The handles of a sack truck end in straight steel tube, 30 mm in diameter with 0.08 mm of paint and 190 mm long, and this piece covers each end. It must stay on against an 860 N pull along the tube when a loaded truck is hauled up a kerb, even at 50 °C in the sun, give gloved fingers at least 25 mm, and keep knuckles off door frames without reaching more than 70 mm from the tube's axis. The need is 40,000 a year.

Tube and paint vary by some tenths of a millimetre, so a plain tight bore would be loose on one handle and split on another. The bore has twelve ribs, 2 mm wide, which give way more easily. Their crests are 29.5 mm across, 0.66 mm under the painted tube. A 10 mm lead-in starts them. The grip is pressed on warm; the hold is estimated at 1,080 N with the loosest sizes at 50 °C, still to be tested.

It is moulded in PP, which is tough and stands rain. The body is 168 mm long and about 36 mm across, with a low collar at each end. Between the ribs the bore tapers by 0.5 degrees a side, so the core draws.

The guard is a 16 x 4 mm oval bow, joined to the body at both ends. It leaves over 30 mm for the fingers and reaches about 60 mm from the axis. It lies in the mould's parting plane, so it needs no slide of its own.

The model, in FreeCAD:

```python
"""Grip."""

from math import radians, sin, tan
import FreeCAD as App
import Part
from FreeCAD import Vector

UPRIGHT_D = 30
GRIP_D, GRIP_TAPER, GRIP_L, GRIP_END, GRIP_CROWN, GRIP_EDGE = 35.5, 1, 168, 3.5, 0.8, 1.5
BORE_D, BORE_DRAFT = 30.2, 0.5  # at its closed end
RIBS, RIB_W, RIB_LEAD, GRIP_TIGHT = 12, 2, 10, 0.5  # ribs in the bore, drawn as moulded: the grip is pressed on warm and stays stretched over the tube
COLLAR_H, COLLAR_L = 1, 8  # at both ends
GUARD_W = 16
GUARD_T = 4
GUARD_R = 8
GUARD_PATH = [(17.5, 9), (59, 33), (52, 85), (57, 140), (16.5, 158)]  # out from the axis, up from the mouth

ORIGIN, AXIS = Vector(0, 0, 0), Vector(0, 0, 1)


def turned(profile):
    points = [Vector(x, 0, z) for x, z in profile + profile[:1]]
    return Part.Face(Part.makePolygon(points)).revolve(ORIGIN, AXIS, 360)


def guard_path():
    points = [Vector(x, 0, z) for x, z in GUARD_PATH]
    radii = [GUARD_R, 20 * GUARD_R, GUARD_R]
    edges = []
    last = points[0]
    for before, corner, after, radius in zip(points, points[1:], points[2:], radii):
        back = (before - corner).normalize()
        ahead = (after - corner).normalize()
        half = back.getAngle(ahead) / 2
        setback = radius / tan(half)
        start, end = corner + back * setback, corner + ahead * setback
        middle = corner + (back + ahead).normalize() * (radius / sin(half) - radius)
        edges.append(Part.LineSegment(last, start).toShape())
        edges.append(Part.Arc(start, middle, end).toShape())
        last = end
    edges.append(Part.LineSegment(last, points[-1]).toShape())
    return Part.Wire(edges)


def grip_outside():
    low, high, edge = (GRIP_D + GRIP_TAPER) / 2, GRIP_D / 2, GRIP_L - GRIP_CROWN
    body = turned([(0, 0), (low + COLLAR_H, 0), (low + COLLAR_H, COLLAR_L / 2), (low, COLLAR_L), (high, edge - COLLAR_L),
                   (high + COLLAR_H, edge - COLLAR_L / 2), (high + COLLAR_H, edge), (0, GRIP_L)])
    rim = [e for e in body.Edges if all(abs(v.Z - edge) < 1e-6 for v in e.Vertexes)]
    body = body.makeFillet(GRIP_EDGE, rim)
    (x0, z0), (x1, z1) = GUARD_PATH[:2]
    centre = Vector(x0, 0, z0)
    across = Vector(z0 - z1, 0, x1 - x0).normalize()
    ellipse = Part.Ellipse(centre + Vector(0, GUARD_W / 2, 0), centre + across * (GUARD_T / 2), centre)
    guard = guard_path().makePipeShell([Part.Wire([ellipse.toShape()])], True, False)
    return body.fuse(guard)


def grip_bore():
    depth, crest = GRIP_L - GRIP_END, (UPRIGHT_D - GRIP_TIGHT) / 2
    mouth = BORE_D / 2 + depth * tan(radians(BORE_DRAFT))
    bore = Part.makeCone(mouth, BORE_D / 2, depth)
    rib = Part.makeBox(UPRIGHT_D / 2, RIB_W, depth, Vector(UPRIGHT_D / 4, -RIB_W / 2, 0))
    ribs = [rib.rotated(ORIGIN, AXIS, i * 360 / RIBS) for i in range(RIBS)]
    # the ribs' crests and their lead-in
    crests = turned([(0, 0), (mouth + 0.3, 0), (crest, RIB_LEAD), (crest, depth), (0, depth)])
    crests = crests.rotated(ORIGIN, AXIS, 180 / RIBS)  # seam between two ribs
    return bore.cut(ribs).fuse(crests).removeSplitter()


result = grip_outside().cut(grip_bore())
Part.show(result)
```
